Each side of a robot's shoulder is closed by a moulded plastic cover on a cast rim. The joint between them is this part's job, to IP67.

- Rim outline: tangent arcs, as x, z, radius in mm (minus means hollow): (−48, 209, 12), (54, 207, 10), (135, 238, −70), (50, 345, 65), (100, 255, 160). The casting's land is 5 mm wide inside it, and the cover's edge is 2.5 mm thick. At the screws both widen to bosses, 10 mm across on the casting and 11.4 mm on the cover.
- Six screws at (57.5, 207), (67.5, 272), (110.3, 340), (72.5, 401.2), (−39, 322), (−52.5, 203).
- Each screw runs in a steel sleeve, 5.5 mm across, that holds cover and casting 2 mm apart.
- The cover's edge may warp by 0.5 mm.
- It should stay on the cover when that is taken off.
- Left and right covers are mirror images. Two per robot, 3,000 a year.

A moulded edge that can stray by 0.5 mm needs a soft seal with depth in hand. I use closed-cell foam cut at 4 mm. The sleeves squeeze it to 2 mm, by half, and where the edge lifts by 0.5 mm it is still pressed by three eighths. Foam of 3 mm would be pressed by only a sixth there. That is too little to count on for IP67: closed-cell foam wants a quarter or more against standing water, and creep takes some of it.

The band is 3.8 mm wide and starts 0.2 mm inside the outline, so it doesn't stand out past the edge and stays on the 5 mm land. The cover's 2.5 mm edge presses and holds the outer 2.3 mm of it; the rest hangs free inside. Round each screw it widens to a ring of 11.5 mm, trimmed at the outline. The ring's 5.5 mm hole fits the sleeve, so the six sleeves place the gasket as it is stuck on. The foam is self-adhesive and comes off with the cover.

It is flat and can be turned over, so one steel-rule die serves both sides; only the adhesive face changes.

CAD program (build123d, mm):

```python
"""Shoulder gasket, drawn flat: the rim's x and z are x and y here, and z is the thickness."""

import math
from collections import namedtuple
from build123d import *

SHOULDER_OUT, SHOULDER_UP = 50, 345
Foam = namedtuple("Foam", "cut fitted wide sunk")  # self-adhesive, on the rims of the plastic covers, which may warp by 0.5; sunk isn't used here
COVER_FOAM = Foam(4, 2, 3.8, 1)  # squeezed by half, and by three eighths where the edge lifts by 0.5
COVER_SLEEVE = {3: 4.2, 4: 5.5}
SLEEVE_RING = 3  # width of the foam round each sleeve
SHOULDER_OUTLINE = [(-48, 209, 12), (54, 207, 10), (135, 238, -70), (SHOULDER_OUT, SHOULDER_UP, 65), (100, 255, 160)]
SHOULDER_RIDGE = [(14, 298, 3), (39.5, 297.5, 2.5), (60, 305, -17.5), (38.5, 332, 16), (51, 309.5, 40)]
SHOULDER_SKIRT = [(-90, 180, 8), (130, 180, 8), (130, 300, 8), (10, 362, -100), (-110, 290, 8)]  # part of the cover's shape, not used here
SHOULDER_SCREWS = [(57.5, 207), (67.5, 272), (110.3, 340), (72.5, 401.2), (-39, 322), (-52.5, 203)]
Cover = namedtuple("Cover", "rim ridge high full screws screw scoop floor facet rib foam", defaults=[None, 0, None, None, COVER_FOAM])
SHOULDER_COVER = Cover(SHOULDER_OUTLINE, SHOULDER_RIDGE, 24, 3.2, SHOULDER_SCREWS, 4, SHOULDER_SKIRT, 17)


def arcs(circles, inset=0):
    """Start, middle and end of the outline's arc on each circle."""
    normals = [math.atan2(b[1] - a[1], b[0] - a[0]) - math.acos((a[2] - b[2]) / math.dist(a[:2], b[:2])) for a, b in zip(circles, [*circles[1:], circles[0]])]
    found = []
    for k, (u, v, r) in enumerate(circles):
        sweep = (normals[k] - normals[k - 1]) % math.copysign(math.tau, r)
        turns = [normals[k - 1] + sweep * part for part in (0, 0.5, 1)]
        found.append([(u + (r - inset) * math.cos(t), v + (r - inset) * math.sin(t)) for t in turns])
    return found


def outline(circles, inset=0):
    bows, edges = arcs(circles, inset), []
    for bow, following in zip(bows, [*bows[1:], bows[0]]):
        edges += [Edge.make_three_point_arc(*bow), Edge.make_line(bow[2], following[0])]
    return Wire(edges)


cover = SHOULDER_COVER

with BuildPart() as gasket:
    with BuildSketch():
        add(Face(outline(cover.rim)))
        add(Face(outline(cover.rim, cover.foam.wide + 0.2)), mode=Mode.SUBTRACT)
        with Locations(*cover.screws):
            Circle(COVER_SLEEVE[cover.screw] / 2 + SLEEVE_RING)
            Circle(COVER_SLEEVE[cover.screw] / 2, mode=Mode.SUBTRACT)
        add(Face(outline(cover.rim, 0.2)), mode=Mode.INTERSECT)
    extrude(amount=cover.foam.cut)

result = gasket.part
```
